A lathe saddle slides on top of its bed, and four of these parts, 1,200 a year, stop it from lifting when a cut tips it, each with up to 400 N. Measured from the outer edge of the bed's way, the saddle's flat underside runs from 1 to 35 mm outward, level with the underside of the way; a gear rack under the way begins 8 mm inward, and 48 mm are free along the bed. The part travels with the saddle without dragging, among chips, coolant and way oil, and the same part must fit at the front and the rear.

The part has to reach under the way, but the rack leaves only 8 mm there. Its toe goes 6.5 mm in and stays 1.5 mm clear of the rack.

As saddle and way are level underneath, a plain flat plate would rub. The toe is milled 0.05 mm lower, starting where the saddle's face ends, and this step is the running clearance.

The plate is 44 x 40.5 x 11 mm. Two M6 screws, 22 mm apart, hold it to the saddle, with their heads sunk 6 mm so that nothing hangs below. The heel reaches 16 mm behind the screws and takes the tipping. Counting only the 22 mm of full section beside the heads, the bending stress is 400 N x 21 mm / 444 mm³ = 19 N/mm².

Cast iron is strong enough for that and slides well on an iron bed. The shape is a block with one step and two holes, so it is milled from stock without a pattern.

CAD program (FreeCAD, mm):

```python
"""Keeper. The origin lies midway between the screws, level with the saddle's underside
and 18 mm outward from the way's edge; y points inward, under the way, and z up."""

import FreeCAD as App
import Part
from FreeCAD import Vector

CLEAR = {3: 3.4, 4: 4.5, 5: 5.5, 6: 6.6, 8: 9, 10: 11, 12: 13.5, 16: 17.5}
CAP_HEAD = {3: 5.5, 4: 7, 5: 8.5, 6: 10, 8: 13, 10: 16, 12: 18, 16: 24}
RUN = 0.05


def block(xs, ys, zs):
    return Part.makeBox(xs[1] - xs[0], ys[1] - ys[0], zs[1] - zs[0], Vector(xs[0], ys[0], zs[0]))


def pad(xs, ys, zs, radius):
    body = block(xs, ys, zs)
    upright = [e for e in body.Edges if e.BoundBox.ZLength > 1]
    return body.makeFillet(radius, upright)


def counterbore(body, span, spots, screw, deep=None):
    """Clearance holes for cap screws that enter at span[0]."""
    for x, y in spots:
        start = Vector(x, y, span[0])
        body = body.cut(Part.makeCylinder(CLEAR[screw] / 2, span[1] - span[0], start))
        body = body.cut(Part.makeCylinder((CAP_HEAD[screw] + 1) / 2, deep or screw, start))
    return body


def make_keeper():
    keeper = pad((-22, 22), (-16, 24.5), (-11, 0), 2)
    keeper = keeper.cut(block((-23, 23), (17, 25), (-RUN, 1)))
    keeper = counterbore(keeper, (-11, 0), [(-11, 0), (11, 0)], 6)
    return keeper.removeSplitter()


result = make_keeper()
Part.show(result)
```
